Flat cable strips in a wafer arm, each 1 mm thick, up to 8 mm wide and stacked two deep on either side of a centre line, must be held at five places so that movement never reaches their plugs. Two places are in a covered channel 23.2 mm wide with 6 mm of height, one of them between ribs 12 mm apart; two are on an open plate, where one holds round leads of 2 and 2.1 mm; these four have an M3 thread on the centre line. The fifth is in a slot 7 x 29 mm, where an M5 set screw presses from the side. Insulation must not be cut or shed dust; 1,000 are needed a year.

One shape can serve all five places if it fits the tightest. At 22.8 x 8 x 5.5 mm it goes into the channel, between the ribs and into the slot.

It stands on a foot 6 mm wide, with a wing on each side 1.8 mm above the floor. Two strips are 2 mm thick, so they are squeezed by 0.2 mm. The foot takes the rest of the screw's force, and the fitter can't crush the cable. Each wing is 8.4 mm wide and covers the widest strip.

Acetal is smooth and softer than metal, and is easily milled from a block, with no mould to pay for. But square lower edges at both ends of each wing could still cut the insulation that is squeezed under them. They are rounded to 0.5 mm, which opens the gap to 2.3 mm at its mouths, wider than the strips and the leads are thick. Of the clamp's 8 mm, 7 mm still grips at the full squeeze.

The countersunk hole keeps an M3 head flush under the channel's cover. In the slot, the same countersink catches the tip of the set screw.

The model, in FreeCAD:

```python
"""Cable clamp."""

import FreeCAD as App
import Part
from FreeCAD import Vector

CLEAR = {2: 2.4, 2.5: 2.9, 3: 3.4, 4: 4.5, 5: 5.5}
FLUSH_HEAD = 6.72  # ISO 10642 M3
RIBBON_T = 1  # its thickness and its pitch
RIB_W = 6
CLAMP, CLAMP_GRIP = (22.8, 8, 5.5), 0.2
CLAMP_GAP = 2 * RIBBON_T - CLAMP_GRIP  # two layers of strips are squeezed under each wing
WING_ROUND = 0.5  # where the strips pass in and out, so that no edge cuts them


def countersunk(shape, z, depth):
    head = FLUSH_HEAD / 2
    hole = Part.makeCylinder(CLEAR[3] / 2, depth, Vector(0, 0, z - depth))
    cone = Part.makeCone(0, head, head, Vector(0, 0, z - head))
    return shape.cut(hole).cut(cone)


clamp = Part.makeBox(
    CLAMP[0], CLAMP[1], CLAMP[2] - CLAMP_GAP,
    Vector(-CLAMP[0] / 2, -CLAMP[1] / 2, CLAMP_GAP),  # the strips lie under its wings
)
edges = [
    e for e in clamp.Edges
    if abs(e.CenterOfMass.z - CLAMP_GAP) < 1e-4 and abs(e.BoundBox.XLength - CLAMP[0]) < 1e-4
]
clamp = clamp.makeFillet(WING_ROUND, edges)
rib = Part.makeBox(RIB_W, CLAMP[1], CLAMP[2], Vector(-RIB_W / 2, -CLAMP[1] / 2, 0))
clamp = clamp.fuse(rib).removeSplitter()  # it stands on its middle
clamp = countersunk(clamp, CLAMP[2], CLAMP[2])

result = clamp
Part.show(result)
```
